- Closes the rear of a servo motor over its encoder board, and lets the signal cable out.
- Datum: the seat face on the motor's rear shield, on the axis.
- The shield has a spigot 73.92 mm across and 12 high, with an O-ring of 1.5 mm cord in a groove 2 mm from the seat, and four M4 threads, 9 deep, on a 90 mm circle at the diagonals.
- The board's plug reaches 22.7 mm behind the datum. A 6 mm cable leaves it to the rear and must bend upward.
- Its gland has an M12 × 1.5 thread 6 long, stands 16.5 high and needs a flat seat 16.2 across. It must stay inside the motor's outline, 65 mm above the axis.
- IP65; knocks in a vehicle; housing up to 90 °C.
- 2,000 a year.

A closed cup with a flange and a flat pad suits die casting at this volume. A380 fills walls of about 3.4 mm, and 1.5° of draft inside and out lets the cup leave the die.

Only the mouth needs accuracy. It is turned to 74 for the spigot and its O-ring, with a chamfer that leads the cord in. That leaves 2.8 mm of wall. The flange is 100 across and 5 thick, with four clearance holes of 4.5.

The cup is 53 long. The gland's axis lies 41 behind the seat, which gives the cable 18 mm beyond the plug to turn upward.

A round wall gives a gland's seal no flat, so a pad runs along the top and is spot-faced 18 across at 40.5 from the axis. With 16.5 of gland it ends at 57, inside the outline. Pad and wall together give nearly 5 mm of thread. The outside is painted.

CAD program (CadQuery, mm):

```python
"""Encoder cover."""

from math import radians, tan
import cadquery as cq

END_AT = 395
COVER_AT = 342
CAST_STOCK = 0.5
DRAFT = 1.5
CAP_CLEARANCE = 4.5
COVER_BORE, COVER_D, COVER_FLANGE_D, COVER_FLANGE_T, COVER_WALL, COVER_SPIGOT_H = 74, 80, 100, 5, 3, 12
COVER_CIRCLE = 90
GLAND_THREAD = 12
COVER_GLAND_AT, COVER_PAD, COVER_SPOT = 383, 40.5, 18
COVER_RIM = [
    (COVER_FLANGE_D - 4, 0),
    (COVER_FLANGE_D - 2 * 0.3, 0),
    (COVER_FLANGE_D, 0.3),
    (COVER_FLANGE_D, COVER_FLANGE_T + 0.5),
    (COVER_FLANGE_D + 3, COVER_FLANGE_T + 0.5),
]
COVER_CUT = [
    (COVER_FLANGE_D + 2, 0),
    (COVER_BORE + 2 * 0.8, 0),
    (COVER_BORE, 0.8),
    (COVER_BORE, COVER_SPIGOT_H + 1),
    (COVER_BORE - 3, COVER_SPIGOT_H + 2.5),
]


def turned(points):
    """The solid of revolution about Z of an outline given as (diameter, z)."""
    outline = [(d / 2, z) for d, z in points]
    return cq.Workplane("XZ").polyline(outline).close().revolve(360, (0, 0, 0), (0, 1, 0))


def waste(run, z):
    """The metal between a lathe cut and the plane z that the tool comes from."""
    return turned([*run, (run[-1][0], z), (run[0][0], z)])


def leaning(d, z0, z1):
    """A cast wall of diameter d at z0 that narrows by its draft on the way to z1."""
    return [(d, z0), (d - 2 * (z1 - z0) * tan(radians(DRAFT)), z1)]


def cover_casting():
    length = END_AT - COVER_AT
    outside = turned([
        (0, -CAST_STOCK),
        *leaning(COVER_FLANGE_D + 2 * CAST_STOCK, -CAST_STOCK, COVER_FLANGE_T),
        *leaning(COVER_D, COVER_FLANGE_T, length),
        (0, length),
    ]).faces(">Z").edges().fillet(2.5)
    inside = turned([
        (0, -CAST_STOCK),
        *leaning(COVER_BORE - 0.6, -CAST_STOCK, length - COVER_WALL),
        (0, length - COVER_WALL),
    ])
    pad = (
        cq.Workplane("XY", origin=(0, COVER_PAD - 3, COVER_FLANGE_T - 1))
        .placeSketch(cq.Sketch().rect(COVER_SPOT + 5, 9.6).vertices().fillet(2))
        .extrude(length - COVER_FLANGE_T + 0.5, taper=1)
    )
    return outside.union(pad).cut(inside)


piece = cover_casting()
for run in (COVER_CUT, COVER_RIM):
    piece = piece.cut(waste(run, -10))

cap_holes = (
    cq.Workplane("XY", origin=(0, 0, -1))
    .polarArray(COVER_CIRCLE / 2, 45, 360, 4)
    .circle(CAP_CLEARANCE / 2)
    .extrude(COVER_FLANGE_T + 2)
)

gland = cq.Workplane("ZX", origin=(0, COVER_PAD + 3, COVER_GLAND_AT - COVER_AT))
gland_hole = gland.circle(GLAND_THREAD / 2).extrude(-12)
gland_spot = gland.circle(COVER_SPOT / 2).extrude(-3)

result = piece.cut(cap_holes).cut(gland_hole).cut(gland_spot)
```
